- Job: at the back of a robot joint, steady the end of a turning cable tube and lead a cable into it without chafing.
- Datum: the outer face of a fixed circuit board, 1.6 mm thick, with an 11.4 mm hole on the joint's axis. The part is fixed to this board.
- The stainless tube is 9 mm outside and 8 inside. It comes through the hole and ends 0.4 mm outside the datum.
- A magnet ring turns on the tube; its near face is 3.1 mm inside the datum and must not be touched.
- The tube swings up to 180° either way, at up to 19 rad/s.
- Cable: a loose bundle of up to 5.5 mm. It comes from sockets 11 mm either side of the axis and must be tied down midway between them, close to the tube, so that its twist stays inside the tube.
- Indoors, dry, no lubrication; 42,000 pieces a year.

The tube's surface moves at only 4.5 mm × 19 rad/s = 86 mm/s under almost no load, so plain PA6 can be the bearing and needs no grease. At 42,000 a year it is moulded.

The bore is 9.2, a running fit on the tube. The spigot is 11.1 in the board's 11.4 hole. That play is deliberate: the tube centres the guide while the adhesive sets. The spigot ends 2.1 mm inside the datum, 1 mm short of the magnet.

Past the tube's end the bore narrows to 7.5, which is 0.25 mm a side less than the tube's 8, to keep the wires off the cut edge. From there the mouth opens on a 1.4 mm radius.

The running fit sets the throat's size, as it lets the guide set 0.1 mm off the tube's axis. A throat of 7.9 would be only 0.05 mm a side smaller than the tube, so the cut edge could stand 0.05 mm proud on one side and chafe the wires. At 7.5 the throat still covers the edge by over 0.1 mm on its worst side, and the 5.5 mm bundle passes.

A bar 3.2 wide and 1.5 thick reaches out to 11 mm from the axis and takes the cable tie. The mould parts under this bar, so both halves draw straight along the axis.

The model, in FreeCAD:

```python
"""Large cable guide. The joint's axis is z; the board's outer face, the datum, lies at z = -54.6, and outward is -z."""

import math
import FreeCAD as App
import Part
from FreeCAD import Vector

TUBE_D = 9
BOARD_Z = -53
TUBE_WALL, TUBE_Z = 0.5, (-55, -2.5)
BOARD_HOLE = 11.4
BOARD_T = 1.6
GUIDE_D, GUIDE_BAR_Z, GUIDE_TIE_X = 12.8, (-58.9, -57.4), 8.5  # the cable guide, and the bar to which the cable is tied
DRAFT = 2
SLOPE = math.tan(math.radians(DRAFT))


def oblong(a0, a1, b0, b1, r, z, inset=0.0):
    """A closed wire at height z round a rectangle with rounded corners, moved inward by inset."""
    arcs = []
    for x, y, start in ((a1 - r, b1 - r, 0), (a0 + r, b1 - r, 90), (a0 + r, b0 + r, 180), (a1 - r, b0 + r, 270)):
        angles = [math.radians(start + turn) for turn in (0, 45, 90)]
        arcs.append([Vector(x + (r - inset) * math.cos(a), y + (r - inset) * math.sin(a), z) for a in angles])
    edges = []
    for arc, following in zip(arcs, arcs[1:] + arcs[:1]):
        edges += [Part.Arc(*arc).toShape(), Part.LineSegment(arc[2], following[0]).toShape()]
    return Part.Wire(edges)


# The throat covers the tube's cut edge even when the running fit's play lies all on one side
spigot, r, run, throat = BOARD_HOLE / 2 - 0.15, GUIDE_D / 2, TUBE_D / 2 + 0.1, TUBE_D / 2 - TUBE_WALL - 0.25
seat, (top, under), mouth = BOARD_Z - BOARD_T, GUIDE_BAR_Z, 1.4

points = [Vector(x, 0, z) for x, z in (
    (throat + mouth, under - mouth), (r - 0.05, under - mouth), (r, under), (r - 0.05, seat), (spigot, seat),
    (spigot - 0.03, BOARD_Z), (spigot - 0.25, BOARD_Z + 0.5), (run + 0.25, BOARD_Z + 0.5),
    (run, BOARD_Z), (run, TUBE_Z[0] - 0.5), (throat + 0.03, TUBE_Z[0] - 0.5), (throat, under))]
edges = [Part.LineSegment(p, q).toShape() for p, q in zip(points, points[1:])]
middle = Vector(throat + mouth - mouth * math.sqrt(0.5), 0, under - mouth * math.sqrt(0.5))
edges.append(Part.Arc(points[-1], middle, points[0]).toShape())
body = Part.Face(Part.Wire(edges)).revolve(Vector(0, 0, 0), Vector(0, 0, 1), 360)

# The bar narrows outward, and its outer edge is rounded
bar = (r - 0.7, GUIDE_TIE_X + 2.5, -1.6, 1.6, 0.8)
tie = Part.makeLoft([oblong(*bar, under), oblong(*bar, top, SLOPE * (under - top))], True, True)
tie = tie.makeFillet(0.6, [e for e in tie.Edges if abs(e.CenterOfMass.z - top) < 1e-4])

result = body.fuse(tie).removeSplitter()
Part.show(result)
```
